A patient in training watches a display on a free-standing floor stand; this is the stand's upright. Heights are from the floor.

The steel floor plate's top is at 29.5 mm. The display weighs 10 kg and hangs on a steel mounting plate, 240 mm square, centred at 1,722 mm on the upright's front. The mounting plate should be backed over its full height. A steel shelf arm goes round the upright at 1,045 mm and will be cut to suit it. All three are welded on, and the stand is then painted.

People lean on displays. With 100 N pushing at the display's centre, the upright itself should give no more than 3 mm. We build 50 stands a year.

Stiffness decides this piece, because the display's weight is small. Round tube is equally stiff in every direction and needs only a saw cut, and S235 welds to the other parts.

The size is 101.6 mm outside with a 2 mm wall, which gives a second moment of area of 776,000 mm⁴. With 100 N at the display's centre, 1,692 mm above the floor plate, it gives 100 × 1,692³ / (3 × 210,000 × 776,000) = 1.0 mm. A 50.8 mm tube with the same wall would give about 8 mm, well over the limit. The thin wall keeps the pole to about 9 kg.

The length is 1,830 mm, which puts the top at 1,859 mm. The mounting plate ends at 1,842 mm, so it is backed over its full height with 17 mm to spare. The tube has no holes, because everything is welded to its outside.

The pole withstands that push, but the stand also needs a floor plate wide enough to keep it upright. On the one now drawn, 620 × 500 mm, it would weigh about 47 kg, and pushed from behind it would tip over its front feet, which would reach 220 mm ahead of its centre of gravity: 47 × 9.81 × 0.22 = 101 Nm against 100 × 1.722 = 172 Nm, so it would fall at about 59 N. The floor plate's designer is therefore asked for 800 × 800 mm, 9.5 mm thick and centred on the pole, with feet that reach 350 mm out each way. The stand then weighs about 72 kg and resists 72 × 9.81 × 0.33 = 233 Nm, so it stays up. No stand may be made until the floor plate is drawn at that size. The plate's top remains at 29.5 mm, which suits the pole's length.

The model, in OpenSCAD:

```openscad
// Stand pole, upright along z. Its lower end, z = 0, stands on the floor plate, 29.5 mm above the floor.

$fn = 192;

pole_d = 101.6;
pole_l = 1830;
pole_wall = 2;
eps = 0.01;

difference() {
    cylinder(d = pole_d, h = pole_l);
    translate([0, 0, -eps])
        cylinder(d = pole_d - 2 * pole_wall, h = pole_l + 2 * eps);
}
```
